- Rear corner post of a small seabed instrument's cage, standing in the mud at 6,000 m; 6 a year.
- Heights are from the foot's lower end. The post stands on a floor at 4 mm, which has a 24 mm hole, and ends against a stop at 713 mm, which has an 8 mm hole into the hollow top corner and its rails.
- The bottom corner, a middle joint and the top corner all have bores of 30.4 mm. The middle joint slides along the post to its place.
- 4 mm blind rivets hold them at 30, 392 and 685 mm. Each level has two rivets, on the two outward sides, 90° apart.
- A lifting rope is hitched round the post at 648 mm, just under the top corner, and may pull up with 400 N and inward with 630 N.
- Seawater must get in and out freely. The post should be replaceable after a knock.

The post must slide through three bores, flood, and carry the rope's pull. A plain round tube does all three, so it is sawn from 30 x 3 mm PA6-GF30, which does not corrode. Even if only the two corners hold it, the inward pull bends it with 630 × 37 × 618 / 655 = 22 N m, or 14 MPa. Two rivets bearing on 3 mm of wall see 400 / (2 × 4 × 3) = 17 MPa.

The length is 713 − 4 = 709 mm. Both ends stay open, so the sea enters through the hole in the foot, and the air leaves at the top, through the hole in the stop and the 0.2 mm gaps round the tubes in their sockets.

The rivet holes are 4.1 mm, at 26, 388 and 681 mm from the lower end, and go through the near wall only. At each level they lie 90° apart. Turned by a quarter, the same pattern faces outward at the other rear corner, so one drilling jig serves both posts.

CAD program (CadQuery, mm):

```python
"""Rear upright. z = 0 is its lower end, 4 mm above the foot's; in the cage it is turned until its holes face outward."""

import cadquery as cq

FRAME_H = 655
TUBE_D, TUBE_WALL = 30, 3
SOCKET_L = 80
TUBE_STOP, FOOT_FLOOR = 22, 4  # where the tubes end in their sockets
SOCKET_RIVET_AT = 50
RIVET_HOLE = 4.1
LOW_Z = SOCKET_L  # the third socket of each bottom corner is a foot that sinks into the mud
TOP_Z, MID_Z = LOW_Z + FRAME_H, 392
UPRIGHT_L = TOP_Z - TUBE_STOP - FOOT_FLOOR

AT = SOCKET_RIVET_AT
UPRIGHT_HOLES = {"front": (LOW_Z - AT, TOP_Z - AT), "rear": (LOW_Z - AT, MID_Z, TOP_Z - AT)}
kind = "rear"

tube = cq.Workplane("XY").circle(TUBE_D / 2).circle(TUBE_D / 2 - TUBE_WALL).extrude(UPRIGHT_L)

heights = [z - FOOT_FLOOR for z in UPRIGHT_HOLES[kind]]
front_holes = (
    cq.Workplane("XZ", origin=(0, -TUBE_D / 2, 0))
    .pushPoints([(0, z) for z in heights])
    .circle(RIVET_HOLE / 2)
    .extrude(-2 * TUBE_WALL)
)
left_holes = (
    cq.Workplane("YZ", origin=(-TUBE_D / 2, 0, 0))
    .pushPoints([(0, z) for z in heights])
    .circle(RIVET_HOLE / 2)
    .extrude(2 * TUBE_WALL)
)

result = tube.cut(front_holes).cut(left_holes)
```
